Plastic sleeves, 34 mm across and 16 high, fall on edge through an upright stainless box tube. The tube is parted so that its upper length can be lifted straight off for service. This part keeps the two lengths in line.

- Both tubes are 40 x 25 mm outside with a 1.5 mm wall and 3 mm outer corners.
- Datum: the lower end of the upper tube. The lower tube begins 2 mm beneath it.
- The upper tube is straight for 34 mm above the datum; the lower one runs straight down for far more.
- The part stays on the upper tube and comes off the lower one by hand, without tools.
- The tubes may stand no more than about 1 mm out of line, or sleeves could catch.
- Load: only the sleeves' knocks, 2 g each.
- Clean, dry hall; no paint that could flake into the product.
- 10 pieces a year.

A short sleeve round the outside leaves the sleeves' way clear, so I look for a stock tube that fits over 40 x 25. Box tube of 45 x 30 x 2 mm is 41 x 26 inside. That leaves 1 mm of play in width and 1 mm in depth: enough to slip on by hand, and no more than the step that is allowed. Its inner corners have a 2 mm radius, tighter than the tubes' 3 mm, so they don't bind.

One sawn length does the job. Bent from sheet, it would need a seam and a check of its bore.

It is 34 mm long. The top 14 mm lap the upper tube and give room for the weld. The other 20 mm hang below the joint, and after the 2 mm gap 18 mm of them guide the lower tube. Stainless 304 welds to the tubes and needs no coating.

The part in CadQuery (millimetres):

```python
"""Feed socket."""

import cadquery as cq

TUBE_WALL = 2
SOCKET = (45, 30)


def box_section(w, h, wall):
    return (
        cq.Sketch()
        .rect(w, h)
        .vertices()
        .fillet(2 * wall)
        .reset()
        .push([(0, 0)])
        .face(
            cq.Sketch().rect(w - 2 * wall, h - 2 * wall).vertices().fillet(wall),
            mode="s",
        )
    )


result = (
    cq.Workplane("XY")
    .workplane(offset=-20)
    .placeSketch(box_section(*SOCKET, TUBE_WALL))
    .extrude(34)
)
```
